Datum: the mounting face, with x running into the motor; angles are from the lead exit, clockwise as seen from the mounting side.

- Mounts a stepper motor by a NEMA 23 face (38.1 mm pilot, 1.6 mm high; four 5.1 mm holes on a 47.14 mm square) and carries its front bearing.
- Bearing: 22 x 7 mm, front face at x = 3; its 12.5 mm inner ring turns.
- Shaft: 6.34 mm, swelling to 8 mm between x = 0.7 and 3.
- Motor case: starts at x = 12, 56 mm outside, recess 54.00 mm by 2.5 deep.
- Three M2.5 screws at radius 25 mm, at 22.5, 157.5 and 247.5°; heads 5 x 2.1 mm, below the mounting face.
- Clocking key: 2.4 mm wide, out to radius 26.2, at 292.5°, ending at x = 10.
- Windings reach x = 6.5 between radii 15.8 and 24.5.
- Loads: 203 N radial, 111 N axial, 1.3 N m.
- 20,000 a year.

At 20,000 a year a die casting in A380 pays for its tool and gives flange, hub and hollow in one shot. Fits, seating faces and shaft hole are turned, and the screw holes drilled.

- Spigot and bearing seat are turned in one chucking, since their offset moves the rotor. Face and pilot are then turned from the spigot.
- The spigot is 54.02 mm, a light press in the 54.00 mm recess, so the bell has no play.
- The seat is 22.01 mm, so the bearing can slide. Its shoulder is relieved to 17.5 mm, clear of the inner ring.
- The flange is 57.2 mm square and 4.8 mm thick, with a 3.5 mm web behind the pilot. Pads raise the metal at the screws to 5 mm, which leaves 2.6 mm under heads sunk 2.4 mm.
- The shaft hole is 7 mm, a gap of 0.33 mm against dust, countersunk to 8.4 mm where the shaft swells.
- The key way runs through the spigot and narrows to 2.5 mm, so the key finds it before the press begins.

CAD program (build123d, mm):

```python
"""Front bell. Die-cast flange with pilot and bearing hub; z = 0 is the flange face."""

import math
from functools import cache
from build123d import *

FLANGE, FLANGE_T, FLANGE_CORNER = 57.2, 4.8, 3
MOUNT_PITCH, MOUNT_HOLE, MOUNT_SINK = 47.14, 5.1, 5.5
PILOT_D, PILOT_H = 38.1, 1.6
GROOVE_OD, GROOVE_ID, GROOVE_DEPTH, NOSE_H = 31, 25, 0.8, 0.5
SHAFT_HOLE = 7
SHAFT_SINK = 8.4  # clears the shaft's blend
WEB_T, PAD_D, PAD_H = 3.5, 8.4, 5
SHELL_D = 56
SHELL_X = 12
RECESS_D = 54
SPIGOT_D, SPIGOT_L, BELL_BORE = RECESS_D + 0.02, 2.2, 51.6  # a light press, which centres the bells without play
HUB_D, HUB_RELIEF_D, HUB_RELIEF = 27.5, 17.5, 0.9
CHANNEL_D, SPIGOT_GAP = 3, 4.8  # ways for the case screws along the walls
KEY_W, KEY_R, KEY_REACH = 2.4, 26.2, 2  # each end form's key clocks a bell before its spigot enters
KEY_WAY_W, KEY_WAY_R, KEY_WAY_L = KEY_W + 0.1, KEY_R + 0.3, KEY_REACH + 0.6
DRAFT_OUT, DRAFT_IN, CAST_FILLET, STOCK = 1.2, 3, 0.8, 0.4
LEAD_IN = 0.3
CASE_R, CASE_ANGLES = 25, (22.5, 157.5, 247.5)
CASE_HOLE, CASE_SINK_D, CASE_SINK = 2.9, 6, 2.4
PEG_ANGLES = (112.5, 292.5)
REAR_KEY_ANGLE, FRONT_KEY_ANGLE = PEG_ANGLES
BEARING_D = 22
BEARING_W = 7
BEARING_SEAT_D = BEARING_D + 0.01
FRONT_BEARING_X = 3
FRONT_HUB_X = FRONT_BEARING_X + BEARING_W + 0.5


def rise(depth, angle):
    """How far a wall with that draft moves over that depth."""
    return depth * math.tan(math.radians(angle))


def around(r, angles, z=0):
    """Places on a circle, each with its x pointing outward."""
    return [Rot(0, 0, a) * Pos(r, 0, z) for a in angles]


def outline(corners, plane=Plane.XY):
    """A closed outline through corners (x, y) or (x, y, radius)."""
    with BuildSketch() as sketch:
        with BuildLine():
            Polyline(*[c[:2] for c in corners], close=True)
        make_face()
        for x, y, radius in (c for c in corners if len(c) == 3):
            fillet(sketch.vertices().sort_by_distance((x, y, 0))[0], radius)
    face = sketch.face()
    return plane * (face if face.normal_at().Z > 0 else -face)


def section(corners):
    """Half the section of a round piece, through corners (r, z) or (r, z, radius)."""
    return outline(corners, Plane.XZ)


FROM_BASE = (Align.CENTER, Align.CENTER, Align.MIN)
FROM_TOP = (Align.CENTER, Align.CENTER, Align.MAX)


def boss(d, height):
    """A drafted boss that stands on z = 0, with a fillet at its root and a rounded top."""
    root = d / 2 + rise(height, 2 * DRAFT_IN)
    with BuildPart() as shape:
        revolve(section([(0, -1), (root + 1, -1), (root + 1, 0), (root, 0, CAST_FILLET), (d / 2, height, 0.5), (0, height)]), Axis.Z)
    return shape.part


@cache
def front_bell_room():
    """The hollow between the front bell's hub and its wall."""
    mouth = SHELL_X + SPIGOT_L
    hub_root = HUB_D / 2 + rise(FRONT_HUB_X - WEB_T, DRAFT_IN)
    wall_root = BELL_BORE / 2 - rise(mouth - WEB_T, DRAFT_IN)
    with BuildPart() as room:
        revolve(section([(0, FRONT_HUB_X), (HUB_D / 2, FRONT_HUB_X, 0.5), (hub_root, WEB_T, CAST_FILLET),
                         (wall_root, WEB_T, CAST_FILLET), (BELL_BORE / 2, mouth), (0, mouth)]), Axis.Z)
        with Locations(*around(CASE_R, CASE_ANGLES, WEB_T)):
            add(boss(PAD_D, PAD_H - WEB_T), mode=Mode.SUBTRACT)
        pad_edges = room.edges().filter_by_position(Axis.Z, PAD_H - 0.01, PAD_H + 0.01)
        fillet([e for e in pad_edges if abs(math.hypot((e @ 0.5).X, (e @ 0.5).Y) - wall_root) < 0.3], 0.5)  # where the pads meet the wall
        with Locations(*around(CASE_R, CASE_ANGLES, PAD_H)):
            Cone(CHANNEL_D / 2, CHANNEL_D / 2 + rise(mouth - PAD_H, DRAFT_IN), mouth - PAD_H, align=FROM_BASE)
    return room.part


def spigot_gaps(z, way, key_angle):
    """Tapered gaps in a spigot for the case screws and the end form's key, whose way runs on into the wall.
    z is the shoulder, and way the spigot's direction."""
    lean = rise(SPIGOT_L + 1, DRAFT_IN)
    with BuildPart() as gaps:
        for angle, half in [(a, SPIGOT_GAP / 2) for a in CASE_ANGLES] + [(key_angle, KEY_WAY_W / 2 + rise(KEY_WAY_L, DRAFT_IN))]:
            side = [(-half, z), (half, z), (half + lean, z + way * (SPIGOT_L + 1)), (-half - lean, z + way * (SPIGOT_L + 1))]
            extrude(Rot(0, 0, angle) * outline(side, Plane.YZ.offset(CASE_R - 1)), amount=5)
        with BuildSketch(Plane.XY.offset(z - way * KEY_WAY_L)):
            with Locations(*around(KEY_WAY_R, [key_angle])):
                Rectangle(2, KEY_WAY_W, align=(Align.MAX, Align.CENTER))
        extrude(amount=way * KEY_WAY_L, taper=-DRAFT_IN)
    return gaps.part


@cache
def front_bell_casting():
    """As it leaves the die: stock on flange face, pilot, spigot, bearing seat and shaft hole."""
    mouth, parting = SHELL_X + SPIGOT_L, FLANGE_T / 2
    seat_r, relief_z = BEARING_D / 2 - STOCK, FRONT_BEARING_X - HUB_RELIEF
    with BuildPart() as bell:
        with BuildSketch(Plane.XY.offset(parting)) as square:
            RectangleRounded(FLANGE, FLANGE, FLANGE_CORNER)
        extrude(amount=mouth - parting, taper=2 * DRAFT_OUT)
        # barrel and spigot; the barrel's root fillet runs out on the flange's sides
        revolve(section([(0, 0), (FLANGE, 0), (FLANGE, FLANGE_T), (SHELL_D / 2 + rise(SHELL_X - FLANGE_T, DRAFT_OUT), FLANGE_T, CAST_FILLET),
                         (SHELL_D / 2, SHELL_X + STOCK), (SPIGOT_D / 2 + STOCK + 0.1, SHELL_X + STOCK), (SPIGOT_D / 2 + STOCK, mouth), (0, mouth)]),
                Axis.Z, mode=Mode.INTERSECT)
        # front half of the flange, and the pilot
        extrude(square.sketch, amount=-parting - STOCK, taper=2 * DRAFT_OUT)
        revolve(section([(0, -PILOT_H), (PILOT_D / 2 + STOCK, -PILOT_H), (PILOT_D / 2 + STOCK + 0.2, 0), (0, 0)]), Axis.Z)
        # groove and low boss inside the pilot
        revolve(section([(0, -PILOT_H), (GROOVE_OD / 2, -PILOT_H), (GROOVE_OD / 2 - 0.3, GROOVE_DEPTH, CAST_FILLET),
                         (GROOVE_ID / 2 + 0.2, GROOVE_DEPTH, 0.6), (GROOVE_ID / 2, -NOSE_H, 0.3), (0, -NOSE_H)]), Axis.Z, mode=Mode.SUBTRACT)
        add(front_bell_room(), mode=Mode.SUBTRACT)
        add(spigot_gaps(SHELL_X, 1, FRONT_KEY_ANGLE), mode=Mode.SUBTRACT)
        # cored bearing seat and shaft hole
        revolve(section([(0, FRONT_HUB_X), (seat_r, FRONT_HUB_X), (seat_r - 0.4, FRONT_BEARING_X + STOCK, 0.4),
                         (HUB_RELIEF_D / 2 + 0.2, FRONT_BEARING_X + STOCK), (HUB_RELIEF_D / 2, relief_z, 0.4),
                         (SHAFT_HOLE / 2 - STOCK, relief_z), (SHAFT_HOLE / 2 - STOCK - 0.3, -NOSE_H), (0, -NOSE_H)]), Axis.Z, mode=Mode.SUBTRACT)
        # cored counterbores for the case screws
        with Locations(*around(CASE_R, CASE_ANGLES, CASE_SINK)):
            Cone(CASE_SINK_D / 2 + 0.15, CASE_SINK_D / 2 - 0.15, CASE_SINK + STOCK, align=FROM_TOP, mode=Mode.SUBTRACT)
    return bell.part


mouth, far, seat_r = SHELL_X + SPIGOT_L, FLANGE, BEARING_SEAT_D / 2
with BuildPart() as bell:
    add(front_bell_casting())
    # turned: flange face and pilot, shoulder and spigot, bearing seat and shaft hole
    revolve(section([(far, 0), (PILOT_D / 2, 0), (PILOT_D / 2, LEAD_IN - PILOT_H), (PILOT_D / 2 - LEAD_IN, -PILOT_H), (far, -PILOT_H)]),
            Axis.Z, mode=Mode.SUBTRACT)
    revolve(section([(far, SHELL_X), (SPIGOT_D / 2, SHELL_X), (SPIGOT_D / 2, mouth - LEAD_IN), (SPIGOT_D / 2 - LEAD_IN, mouth), (far, mouth)]),
            Axis.Z, mode=Mode.SUBTRACT)
    revolve(section([(0, FRONT_BEARING_X), (seat_r, FRONT_BEARING_X), (seat_r, FRONT_HUB_X - LEAD_IN), (seat_r + LEAD_IN, FRONT_HUB_X), (0, FRONT_HUB_X)]),
            Axis.Z, mode=Mode.SUBTRACT)
    with Locations((0, 0, FRONT_BEARING_X - HUB_RELIEF)):
        CounterSinkHole(SHAFT_HOLE / 2, SHAFT_SINK / 2, counter_sink_angle=90)
    with Locations(*around(CASE_R, CASE_ANGLES)):
        Hole(CASE_HOLE / 2)
    with Locations(Rot(180, 0, 0)), GridLocations(MOUNT_PITCH, MOUNT_PITCH, 2, 2):
        CounterSinkHole(MOUNT_HOLE / 2, MOUNT_SINK / 2, counter_sink_angle=90)

result = bell.part
```
